A toothed belt runs along the outside of a robot's forearm and drives its last joint. It needs a closed room against weld spatter and dust, and the belt must stay easy to reach.

- Datum: the large pulley's axis on the forearm's flat side face; x runs toward the tool, z across.
- The face's edge lies 2.3 mm inside the tangents round four circles, owing to the casting's draft (x, z, radius): (0, 0, 54), (−412, 24, 28), (−412, −40, 28), (−215, −42, 26).
- M4 threads, 13 mm deep: (−418, 26), (−230, 38), (−38, 42), (−38, −45), (−180, −52), (−424, −36).
- Inside: a 52 mm pulley, up to 26 mm high; a motor shaft at (−269, −22), 29 mm high; its plate, 114 × 72 mm and 5 mm thick, centred on (−261, −22).
- Stay within the face and under 40 mm high.
- The joint is set on liquid gasket.
- 40 a year.

At 40 a year a mould isn't worth making, and folded sheet would leave open corners on this rounded outline. I mill the cover from 6061-T6 as one tray.

The motor shaft sets the depth: it ends 29 mm up, so the room is 31 mm deep. With a 3 mm roof the cover is 34 mm high. The outline runs 3 mm inside the circles' tangents, which leaves 0.7 mm to the face's edge, so as drawn nothing overhangs the forearm. But a sand-cast edge this long can lie 1 to 2 mm off, and then the cover would overhang. Its outline must move in to 5 mm inside the tangents, and the room's from 6.5 to 8.5 mm; that leaves 2.7 mm to the edge and still 1.5 mm beside the motor's plate. The wall is 3.5 mm thick, enough for a continuous bead of gasket.

Six posts of 8 mm radius stand round the screws and carry the clamping force down to the face, so the roof doesn't bend. The heads sink 7 mm into them, out of the way of passing hoses, and an M4 × 35 screw then holds 8 mm in the forearm.

Corners of the room have at least 6.5 mm radius, so a 12 mm cutter clears it. The outer rim is rounded by 6 mm.

The model, in FreeCAD:

```python
"""J6 cover."""

import math
import FreeCAD as App
import Part
from FreeCAD import Vector

CLEAR = {3: 3.4, 4: 4.5, 5: 5.5, 6: 6.6, 8: 9, 10: 11, 12: 13.5, 16: 17.5, 20: 22}  # ISO 273
CHEEK_OUTLINE = [(0, 0, 54), (-412, 24, 28), (-412, -40, 28), (-215, -42, 26)]
COVER_H, SIDE_COVER_SCREWS = 34, [(-418, 26), (-230, 38), (-38, 42), (-38, -45), (-180, -52), (-424, -36)]


def holes(d, a, b, at):
    """Cylinders along y from a to b, at points (x, z)."""
    return [Part.makeCylinder(d / 2, abs(b - a), Vector(u, a, v), Vector(0, b - a, 0)) for u, v in at]


def wrap(circles, inset=0):
    """The outline stretched round circles (u, v, radius), listed anticlockwise."""
    discs = [(Vector(u, v, 0), r - inset) for u, v, r in circles]
    pairs = list(zip(discs, discs[1:] + discs[:1]))
    normals = [math.atan2((q - p).y, (q - p).x) - math.acos((r - s) / (q - p).Length) for (p, r), (q, s) in pairs]
    out = lambda angle: Vector(math.cos(angle), math.sin(angle), 0)
    edges = []
    for ((p, r), (q, s)), came, goes in zip(pairs, normals[-1:] + normals, normals):
        middle = came + (goes - came) % math.tau / 2
        edges += [
            Part.Arc(p + out(came) * r, p + out(middle) * r, p + out(goes) * r).toShape(),
            Part.LineSegment(p + out(goes) * r, q + out(goes) * s).toShape(),
        ]
    return Part.Wire(edges)


def extrude_y(face, height):
    """Stand a face drawn in XY up on the XZ plane and extrude it along y."""
    return face.rotated(Vector(0, 0, 0), Vector(1, 0, 0), 90).extrude(Vector(0, height, 0))


def cover_room():
    """The room inside the wall and round the screw bosses, its corners rounded to 6.5."""
    room = Part.Face(wrap(CHEEK_OUTLINE, 6.5 + 6.5))
    bosses = [Part.Face(Part.Wire(Part.makeCircle(8 + 6.5, Vector(u, v, 0)))) for u, v in SIDE_COVER_SCREWS]
    room = room.cut(bosses).removeSplitter().Faces[0]
    return Part.Face(room.OuterWire.makeOffset2D(6.5))


s = 1

part = extrude_y(Part.Face(wrap(CHEEK_OUTLINE, 3)), s * COVER_H)
part = part.makeFillet(6, [e for e in part.Edges if abs(e.CenterOfMass.y - s * COVER_H) < 0.01])
part = part.cut(extrude_y(cover_room(), s * (COVER_H - 3)))
part = part.cut(holes(CLEAR[4], 0, s * COVER_H, SIDE_COVER_SCREWS))
part = part.cut(holes(7.5, s * 27, s * COVER_H, SIDE_COVER_SCREWS))

result = part.removeSplitter()
Part.show(result)
```
